Soft feet are wanted for the ends of a drone's landing skids, carbon tubes of 12 mm outside diameter, to grip smooth ground and take the sting out of touchdown. Measured from the tube's end, a 1 mm rubber ring of 17.6 mm diameter comes first, then the foot and a second such ring, and the leg's clamp begins at 86 mm; a hard landing presses each foot with 14 N on grass, gravel or tarmac. The yearly quantity is 40,000, and customers should be able to renew a worn one without tools.

Foam gives way at 14 N and weighs next to nothing: at a density of 0.2 the piece is under 2 g. It is pressed in a mould round a core pin, which forms the bore in the same step.

The bore is 11.6 mm for the 12 mm tube. That stretch holds the pad in place without glue, and it can still be pulled off by hand.

An outside diameter of 20 mm leaves 4 mm of foam under the tube, and keeps the tube and the smaller end rings off flat ground. The length is 41 mm, about half of the free tube.

Grooves 1.3 mm deep divide the outside into four broad ribs, whose edges can bite into grass. The rib edges are rounded by 1 mm. Both ends drop to 17.4 mm, so they finish almost flush with the rings.

The part in FreeCAD (millimetres):

```python
"""Skid pad. The tube's axis is z; z = 0 is the foot's end toward the leg's clamp, 42 mm from the tube's end."""

import FreeCAD as App
import Part
from FreeCAD import Vector

SKID_D = 12
PAD_D = 20
PAD_LENGTH = 41
PAD_RIBS = 4
PAD_BORE = SKID_D - 0.4

r, pitch = PAD_D / 2, PAD_LENGTH / PAD_RIBS
ribs = [point for k in range(PAD_RIBS) for point in (Vector(r - 1.3, 0, k * pitch + 0.5 * (k > 0)),
                                                     Vector(r, 0, k * pitch + 1.3),
                                                     Vector(r, 0, (k + 1) * pitch - 1.3),
                                                     Vector(r - 1.3, 0, (k + 1) * pitch - 0.5 * (k < PAD_RIBS - 1)))]
start = Vector(PAD_BORE / 2, 0, 0)
section = Part.Face(Part.makePolygon([start, *ribs, Vector(PAD_BORE / 2, 0, PAD_LENGTH), start]))
pad = section.revolve(Vector(0, 0, 0), Vector(0, 0, 1), 360)

rims = [e for e in pad.Edges if isinstance(e.Curve, Part.Circle) and abs(e.Curve.Radius - r) < 1e-4]
pad = pad.makeFillet(1, rims)

result = pad
Part.show(result)
```
